A corner piece stiffens the joint where a horizontal beam lies on the leg of a moving bridge. Its datum is the corner between the beam's underside and the leg's inner face; both are 45 mm deep and have a 10 mm slot for M8 nuts along their middle. The carriage's drive can load the corner with 80 N m. At the end of its travel an arm of the carriage comes along the beam to within 30 mm of the leg, 64 to 80 mm below the beam, and reaches from the front to 13.5 mm behind the middle plane; nothing may stand in its way. An M8 x 1 limit switch, mounted from the leg's side, must look at that arm along the beam, 72 mm down on the middle plane. Fifteen a year.

The arm decides where the material goes. A gusset with its web in the middle would be hit, so the web stands at the rear, from 15 mm behind the middle plane, and the arm runs into the open hollow 1.5 mm in front of it.

Two 8 mm flanges, 42 mm wide, lie on beam and leg, and a 6 mm web joins them. The flange on the beam is 125 mm long with M8 holes at 45 and 95 mm. The one on the leg is 90 mm long with holes at 25 and 50 mm, which leaves room for the switch's thread at 72 mm.

At worst the lower leg bolt takes 80/0.05 = 1.6 kN. Its line is 15 mm from the web, so if 50 mm of flange shares the load it bends at 45 MPa. The thinner web has to take up this bending too: its middle is 18 mm from the bolt's line, so the same 50 mm of it bends at 1600 x 18 x 6/(50 x 6²) = 96 MPa, and the pull itself adds 5 MPa. These 101 MPa are the highest stress, and under half of the 240 MPa at which 6061-T6 yields. It is milled from a block, with the hollow cut from the front.

The part in OpenSCAD (millimetres):

```openscad
// Near gusset. Its web lies at the rear, which is -y here; make_gusset builds its mirror image.

$fn = 96;

GUSSET_L = 125;
GUSSET_H = 90;
GUSSET_W = 42;
GUSSET_T = 8;
GUSSET_WEB = 6;
GUSSET_ALONG = [45, 95];
GUSSET_DOWN = [25, 50];
GUSSET_SWITCH = 72;
M8_CLEAR = 9;
eps = 0.01;

// A hole down from the origin, open at both ends.
module drill(d, depth) {
    translate([0, 0, -depth - eps])
        cylinder(d = d, h = depth + 2 * eps);
}

module pocket(length, width, depth, r) {
    linear_extrude(depth)
        offset(r = r) offset(delta = -r)
            square([length, width], center = true);
}

// Its corner is the origin; x runs along the beam, z up.
module make_gusset() {
    difference() {
        rotate([90, 0, 0])
            linear_extrude(GUSSET_W, center = true)
                polygon([
                    [0, 0], [GUSSET_L, 0], [GUSSET_L, -GUSSET_T],
                    [GUSSET_T + 4, -GUSSET_H], [0, -GUSSET_H]
                ]);

        translate([GUSSET_T + 75, GUSSET_W / 2 - GUSSET_WEB, -GUSSET_T - 75])
            rotate([90, 0, 0])
                pocket(150, 150, GUSSET_W - GUSSET_WEB + eps, 6);

        for (x = GUSSET_ALONG)
            translate([x, 0, 0])
                drill(M8_CLEAR, GUSSET_T);

        for (z = GUSSET_DOWN)
            translate([0, 0, -z])
                rotate([0, -90, 0])
                    drill(M8_CLEAR, GUSSET_T);

        translate([0, 0, -GUSSET_SWITCH])
            rotate([0, -90, 0])
                drill(8, GUSSET_T);
    }
}

mirror([0, 1, 0])
    make_gusset();
```
